Fog rises from a tank lid to the spray head of a robot through this part, and condensate must run back down it.

Measure from the floor of the lower socket. The upper socket's floor is 425 mm above it, facing down. Both sockets have a 75.4 mm bore for standard 75 mm pipe and are 24 mm deep. The joint at the top is permanent. The lower one is made blind every time the robot's top is lowered on: a funnel, 85 mm wide at its mouth, leads to an O-ring, 75 x 2.5, whose groove begins 10.4 mm up. On the way, the part passes through 82 mm holes.

It carries no load but its own weight. Disinfectant fog fills it. 300 a year.

Standard 75 mm PVC pipe fits both sockets, stands the disinfectant and can be cemented at the top. With 2.3 mm of wall the bore is 70.4 mm, smooth and straight, so condensate runs down freely. Sawing to length is almost all the work.

The length is 422 mm. That leaves 3 mm above the lower socket's floor, so the pipe never bottoms, which would keep the robot's top from seating.

The lower end has to find its way through an O-ring unseen. I bevel it on a lathe by 1.2 mm over 4.5 mm, about 15 degrees, so it spreads the ring instead of cutting it. When seated, the bevel ends 7.5 mm above the socket's floor, and the ring at 10.4 mm bears on the full diameter.

CAD program (CadQuery, mm):

```python
"""Fog tube, drawn upside down: z = 0 is its upper end, on the upper socket's floor, and z points down to the bevelled end."""

import cadquery as cq

BOWL_Z = 1173
LID_Z = 724
LID_T = 12
FOG_TUBE_D = 75
FOG_TUBE_WALL = 2.3
SOCKET_FLOOR = 6
LID_TOP = LID_Z + LID_T

TUBE_LEAD = (1.2, 4.5)
FOG_TUBE_LENGTH = BOWL_Z - LID_TOP - 2 * SOCKET_FLOOR - 3

r, bore, (side, lead) = FOG_TUBE_D / 2, FOG_TUBE_D / 2 - FOG_TUBE_WALL, TUBE_LEAD
tube = (
    cq.Workplane("XZ")
    .polyline([(bore, 0), (r, 0), (r, FOG_TUBE_LENGTH - lead), (r - side, FOG_TUBE_LENGTH), (bore, FOG_TUBE_LENGTH)])
    .close()
    .revolve(360, (0, 0, 0), (0, 1, 0))
)

result = tube
```
